A flight simulator stands on two pedestals joined by floor rails. This member forms one side of a pedestal's base. Distances run along it from the middle of the end member.

- At 0 it meets the end member, 50 mm square, at a right angle, in a closed corner.
- At 375 mm it butts against a floor rail, 50 mm square and in line with it.
- Splice plates lie on both upright faces of that joint. Their M8 bolts cross at 350 mm, 13.5 mm above and below the middle, inside spacer sleeves of 12 mm diameter.
- Posts stand on top at 4 and 286 mm; a cross member joins at 300 mm. Feet carry it at 65 and 235 mm.
- A 5 mm cable comes along inside the rail and leaves towards the pedestal's middle at 145 mm.
- Worst load: 1.5 kN from the posts, near tipping.
- Indoors; eight a year.

The neighbours are 50 mm square, so the same S235 tube with a 2 mm wall gives flush faces for the splice plates. If one post puts all 1.5 kN on the end, 61 mm from the nearest foot, the bending is 92 Nm, or 16 MPa. Strength is no issue, and the wall only has to weld well.

The tube is sawn at 45° at the corner, which closes both tubes without caps, and square at the rail.

Bolts pulled tight across a 2 mm wall would dent it. The two holes are therefore 12.3 mm, drilled through both walls, so that the spacer sleeves pass through and take the clamping force.

The cable gets a 14 mm hole in the inner wall only, which leaves room for a grommet round it. Both ends and all holes are simple saw and drill work.

The part in CadQuery (millimetres):

```python
"""Side tube."""

import cadquery as cq

LENGTH = 2500
TUBE, TUBE_R = 50, 4
TUBE_WALL = 2
RAIL_L = 1700
SIDE_TUBE_L = (LENGTH - RAIL_L - TUBE) / 2
SPLICE_PITCH = 50
SPLICE_ROWS = 27
GROMMET_HOLE = 14
PED_L = 340
SLEEVE_HOLE = 12.3


def square_bar(size, radius, first, last):
    """Solid square bar along x from first to last, with rounded corners."""
    return (
        cq.Workplane("YZ", origin=(first, 0, 0))
        .rect(size, size)
        .extrude(last - first)
        .edges("|X")
        .fillet(radius)
    )


tube = square_bar(TUBE, TUBE_R, -TUBE, SIDE_TUBE_L).cut(
    square_bar(TUBE - 2 * TUBE_WALL, TUBE_R - TUBE_WALL, -2 * TUBE, SIDE_TUBE_L + TUBE)
)

# 45 degree mitre at the start
mitre = (
    cq.Workplane("XY")
    .polyline([(-2 * TUBE, -2 * TUBE), (2 * TUBE, 2 * TUBE), (-2 * TUBE, 2 * TUBE)])
    .close()
    .extrude(TUBE, both=True)
)

splice_holes = (
    cq.Workplane("XZ")
    .pushPoints([(SIDE_TUBE_L - SPLICE_PITCH / 2, z) for z in (-SPLICE_ROWS / 2, SPLICE_ROWS / 2)])
    .circle(SLEEVE_HOLE / 2)
    .extrude(TUBE, both=True)
)

# cable way, through the +y wall only
grommet_hole = (
    cq.Workplane("XZ")
    .center((PED_L - TUBE) / 2, 0)
    .circle(GROMMET_HOLE / 2)
    .extrude(-TUBE)
)

result = tube.cut(mitre).cut(splice_holes).cut(grommet_hole)
```
